- On a pallet truck, the fork frame's rear wall slides up and down 115 mm behind the body. Close the gap that opens above it, so that no hand can get in.
- Datum: the wall's top edge z = 0 and its fork-side face y = 0, body side negative. The wall is 20 thick and 590 wide at the top.
- M6 threads in its top edge at x = -250, 0 and 250, y = -10.
- The body's fixed edge, over the full width, is 10 above the wall with the forks up, and 125 above it with the forks down.
- A battery door stands at y = -41, with screw heads to y = -38. The opening is 640 wide between the body's sides, which end at y = -60.
- Pallets come up to y = 24 and goods may lean over: allow 200 N. 300 a year.

The gap is widest with the forks down, 125 mm. A guard that rides on the wall and stands 140 mm high still laps the body by 15 mm there, and simply slides up past the door as the forks rise.

It is an angle of 3 mm S235, laser-cut with one bend. The foot is 35 mm deep and lies on the wall's top edge, held by three M6 screws from above. That puts the upright face at y = -35 to -32, which clears the door's screw heads by about 3 mm.

The width is 640 mm, the full opening. The guard runs free because it stands 25 mm behind the ends of the body's sides, but that leaves a slot of 25 mm at each end, 125 mm high with the forks down, and a flat hand gets in there from the side. The need is not met as drawn: the upright must be 702 mm wide over a return at each end, bent toward the body and reaching to y = -75. The returns then pass outside the body's sides (x = -345 and 345) with 3 mm to spare and lap them by 15 mm; the foot stays 640 mm wide. Goods leaning along the whole top edge with 200 N bend the fold with 29 MPa (28 N m on 640 x 3). The exposed upper corners are rounded 10 mm for hands.

The part in build123d (millimetres):

```python
"""Heel guard. Laps the battery shelf (the body's fixed edge) and its door over the whole stroke, so that no gap opens above the heel wall but a 25 mm slot at each end.
Drawn with the forks up and the wall's top edge at z = 740, not 0."""

from build123d import *

STROKE = 115
BODY_X = 345
SIDE_T = 25
INNER_X = BODY_X - SIDE_T
TRAY_Z = 750
HEEL_T = 20
HEEL_TOP = 740
HEEL_GUARD_Y, HEEL_GUARD_T, HEEL_GUARD_LAP, HEEL_GUARD_SCREWS = -35, 3, 15, [(x, -HEEL_T / 2) for x in (-250, 0, 250)]
Z = Vector(0, 0, 1)
CLEAR = {3: 3.4, 4: 4.5, 5: 5.5, 6: 6.6, 8: 9, 10: 11, 12: 13.5}  # ISO 273 medium


def outline(corners, plane=Plane.XY):
    """A sketch through corners (u, v) or (u, v, fillet radius)."""
    with BuildSketch(plane) as sketch:
        with BuildLine():
            Polyline([c[:2] for c in corners], close=True)
        make_face()
        for c in corners:
            if len(c) > 2 and c[2]:
                fillet(sketch.vertices().sort_by_distance((c[0], c[1], 0))[0], c[2])
    face = sketch.sketch.face()
    return face if face.normal_at().dot(plane.z_dir) > 0 else -face


def folded(path, thickness, radius, plane=Plane.XY):
    """The section of a bent sheet: one face follows path, and the metal lies to its left."""
    points = [Vector(*p) for p in path]
    ways = [(b - a).normalized() for a, b in zip(points, points[1:])]
    near, far = [], []
    for p, before, after in zip(points, [ways[0], *ways], [*ways, ways[-1]]):
        turn = before.cross(after).Z
        q = p + Z.cross(before + after) * (thickness / (1 + before.dot(after)))
        radii = (0, 0) if abs(turn) < 1e-6 else (radius + thickness, radius) if turn > 0 else (radius, radius + thickness)
        near.append((p.X, p.Y, radii[0]))
        far.append((q.X, q.Y, radii[1]))
    return outline(near + far[::-1], plane)


def pierce(points, d, plane=Plane.XY, reach=60):
    """Plain clearance holes, square to a plane."""
    with Locations(plane), Locations(*points):
        Cylinder(d / 2, 2 * reach, mode=Mode.SUBTRACT)


top = TRAY_Z + STROKE + HEEL_GUARD_LAP
with BuildPart() as guard:
    extrude(folded([(HEEL_GUARD_Y, top), (HEEL_GUARD_Y, HEEL_TOP), (0, HEEL_TOP)], HEEL_GUARD_T, HEEL_GUARD_T, Plane.YZ), INNER_X, both=True)
    fillet(guard.edges().filter_by(Axis.Y).group_by(Axis.Z)[-1] + guard.edges().filter_by(Axis.Z).group_by(Axis.Y)[-1], 10)
    pierce(HEEL_GUARD_SCREWS, CLEAR[6], Plane.XY.offset(HEEL_TOP))

result = guard.part
```
